- Carries the vertical spindle on which a robot's head turns.
- Datum: the underside of a 3 mm steel plate, on the spindle's axis. The plate has a 36.2 mm hole, and 5.5 mm holes at (±25.2, ±12.3) for M5 cap screws from below. The 8.5 mm heads of the rear two (+y) are the head's end stops: a 5 mm pin that turns with the spindle points to the rear and meets them at 50° to either side.
- Two 6804 bearings (20 × 32 × 7): one flush with the datum, the other with its top at 72 mm. A 58 mm spacer stands between their inner rings. The upper inner ring is pressed on the spindle; the other rings must slide.
- On top, at 72 mm, sits the neck's cover, with three M3 screws on a 39 mm circle, one of them at the rear (+y).
- Worst load: 50 N sideways on the head, 256 mm above the datum.
- Indoor use, slow turning, 100 a year.

Everything here is round about one axis, so the part is turned from 6061-T6 and bored from both ends.

A 36 mm spigot, 3 mm long, centres it in the plate. Above that a flange of 65 mm diameter and 7 mm thickness takes four M5 threads. The head's push puts 50 × 0.253 = 12.7 N·m on this flange, about 110 N on each loaded screw. The body is 46 mm across, which leaves 7 mm of wall round the bearings for the three M3 threads.

The seats are 32.01 mm, so outer rings slide. Between them the bore narrows to 29 mm and forms both shoulders. The upper seat is 7 mm deep and the lower 7.1, which makes the rib 57.9 mm long against the 58 mm spacer. That 0.1 mm is the end float; without it, tightening the inner rings would load the balls.

The part in build123d (millimetres):

```python
"""Pan housing."""

import math
from build123d import *

WIDE_SEAM = 1.5
WAIST_Z = (680, 910)
WAIST_FLOAT = 3
TORSO_Z = (WAIST_Z[1] + WAIST_FLOAT, 1314.5)
B6804 = (20, 32, 7, 23.8)
SEAT_SLIDE, END_FLOAT = 0.01, 0.1
PAN_SEAT_D = B6804[1] + SEAT_SLIDE
BRACKET_T = 3
BEAM_T = 4
BEAM_Z = 1185
BEAM_TOP = BEAM_Z + BEAM_T
OVERTRAVEL = 5
NECK_POST_L = 55
NECK_PLATE_Z = BEAM_TOP + NECK_POST_L
NECK_Z = TORSO_Z[1] + WIDE_SEAM
HOUSING_D, HOUSING_PILOT, HOUSING_FLANGE, HOUSING_BORE, SLEEVE_PCD = 46, 36, (65, 7), 29, 39
PAN_RANGE = 45
PAN_STOP_R = 28
STOP_HEAD_D = 8.5
PAN_PIN = (5, 20)
HOUSING_L = NECK_Z - NECK_PLATE_Z
METRIC = {3: (0.5, 3.4), 4: (0.7, 4.5), 5: (0.8, 5.5), 6: (1, 6.6), 8: (1.25, 9), 10: (1.5, 10.5)}
DOWN = (Align.CENTER, Align.CENTER, Align.MAX)


def both(*spots):
    """Each place, on the right and on the left."""
    return [(side * x, y) for x, y in spots for side in (1, -1)]


def four(x, y, at=(0, 0)):
    return [(at[0] + a, at[1] + b) for a, b in both((x, y), (x, -y))]


def polar(radius, angle):
    return radius * math.cos(math.radians(angle)), radius * math.sin(math.radians(angle))


def ring(pcd, count, start=45):
    return [polar(pcd / 2, start + 360 * k / count) for k in range(count)]


def top(z):
    return Plane.XY.offset(z)


def under(z):
    """The plane at z, looking down; x runs as it does above, y the other way."""
    return Plane((0, 0, z), x_dir=(1, 0, 0), z_dir=(0, 0, -1))


def on(plane, spots=((0, 0),), z=0):
    """Places on a plane."""
    return [plane.location * Pos(x, y, z) for x, y in spots]


def holes(plane, spots, d, depth):
    with Locations(on(plane, spots)):
        Cylinder(d / 2, depth, align=DOWN, mode=Mode.SUBTRACT)


def drill_depth(m, depth):
    return depth + 3 * METRIC[m][0]


def tapped(plane, spots, m, depth):
    """Blind tapped holes, drilled three pitches deeper than their thread."""
    holes(plane, spots, m, depth)
    holes(plane, spots, m - METRIC[m][0], drill_depth(m, depth))


def outline(*corners):
    """A face through corners (x, y) or (x, y, radius)."""
    face = Face(Wire.make_polygon([c[:2] for c in corners]))
    for x, y, *r in corners:
        if r and r[0]:
            face = face.fillet_2d(r[0], [face.vertices().sort_by_distance((x, y, 0))[0]])
    return face


def turned(corners, mode=Mode.ADD):
    """Revolves corners (radius, z) about z."""
    revolve(Plane.XZ * outline(*corners), Axis.Z, mode=mode)


HOUSING_SCREWS = four(*polar(PAN_STOP_R, 90 - PAN_RANGE - OVERTRAVEL - math.degrees(math.asin((PAN_PIN[0] + STOP_HEAD_D) / 2 / PAN_STOP_R))))


def seat_bore(plane, d, depth):
    """A bearing's seat with its lead-in."""
    holes(plane, [(0, 0)], d, depth)
    with Locations(plane):
        Cone(d / 2, d / 2 + 0.5, 0.5, align=DOWN, mode=Mode.SUBTRACT)


HOUSING_PROFILE = ((HOUSING_PILOT / 2 - 0.4, 0), (HOUSING_PILOT / 2, 0.4), (HOUSING_PILOT / 2, BRACKET_T), (HOUSING_FLANGE[0] / 2, BRACKET_T),
                   (HOUSING_FLANGE[0] / 2, BRACKET_T + HOUSING_FLANGE[1]), (HOUSING_D / 2, BRACKET_T + HOUSING_FLANGE[1]),
                   (HOUSING_D / 2, HOUSING_L - 0.5), (HOUSING_D / 2 - 0.5, HOUSING_L))

with BuildPart() as housing:
    turned([(HOUSING_BORE / 2, 0), *HOUSING_PROFILE, (HOUSING_BORE / 2, HOUSING_L)])
    seat_bore(top(HOUSING_L), PAN_SEAT_D, B6804[2])
    seat_bore(under(0), PAN_SEAT_D, B6804[2] + END_FLOAT)
    holes(top(BRACKET_T + HOUSING_FLANGE[1]), HOUSING_SCREWS, 5, HOUSING_FLANGE[1])
    tapped(top(HOUSING_L), ring(SLEEVE_PCD, 3, 90), 3, 8)

result = housing.part
```
